- Rear wall of the hinged hood over a hammer mill's rotor.
- Datum: shaft axis with the hood shut; x toward the motor, y to the rear, z up.
- The hood's skin, radius 349 to 355 about a point 18 above the axis, ends against this wall and runs straight down to z 0.
- The wall's outer face lies at y 142.5. At z 0 it lands on the casing's wall, y 134 to 140. The hood can shift 2.5 either way, and no slit may open.
- Air enters round the 60 shaft. The casing's half of that opening has a radius of 52. A fixed guard with holes of 8 arches over the shaft behind it, inside radius 60, y 146 to 216, and keeps fingers out.
- Attached outside: a gas spring's arm with a foot 100 x 80, centred at x -214, z 145; a switch bracket at x 280, z 32 to 70; guide strips round x ±202.
- The spring pushes up with 0.9 kN, 160 outside the wall: 0.9 x 160 = 144 N m.
- 300 a year.

What sets the thickness is the joint with the casing. At 6 mm the wall reaches in to y 136.5 and overlaps the casing's wall by 3.5. If the hood sits 2.5 to the rear, 1 of that is left. A 4 mm plate would then leave a slit of 1 for dust to escape.

It is a flat S235 plate cut by laser, 710 wide and 373 high. The arch follows the skin's outside, so the two are welded all round and the skin stiffens the plate's edge.

The spring's 144 N m arrives through a foot 80 high, as a push and a pull of 144 / 0.08 = 1.8 kN. The foot's outer corner is about 37 from the skin, so the load has a short way to a stiff edge.

A half-round opening of radius 52 matches the casing's. Together they leave a ring 22 wide for air, and the hood can swing up off the shaft.

The model, in build123d:

```python
"""Hood back. The origin is on the shaft's axis; x is the brief's x, y is up (the brief's z), and z runs forward from the outer face at the brief's y 142.5."""

from build123d import *

PLATE_T = 6
CASE_R = 355
AIR_HOLE_D = 104
HOOD_RISE = 18  # straight skirt under the arch


def arch(radius, rise):
    """A half round on a straight skirt, standing on the casing's joint."""
    with BuildSketch(mode=Mode.PRIVATE) as outline:
        with BuildLine():
            CenterArc((0, rise), radius, 0, 180)
            Polyline((-radius, rise), *([(-radius, 0), (radius, 0)] if rise else []), (radius, rise))
        make_face()
    return outline.sketch


with BuildPart() as wall:
    extrude(arch(CASE_R, HOOD_RISE), PLATE_T, dir=(0, 0, 1))
    Hole(AIR_HOLE_D / 2)

result = wall.part
```
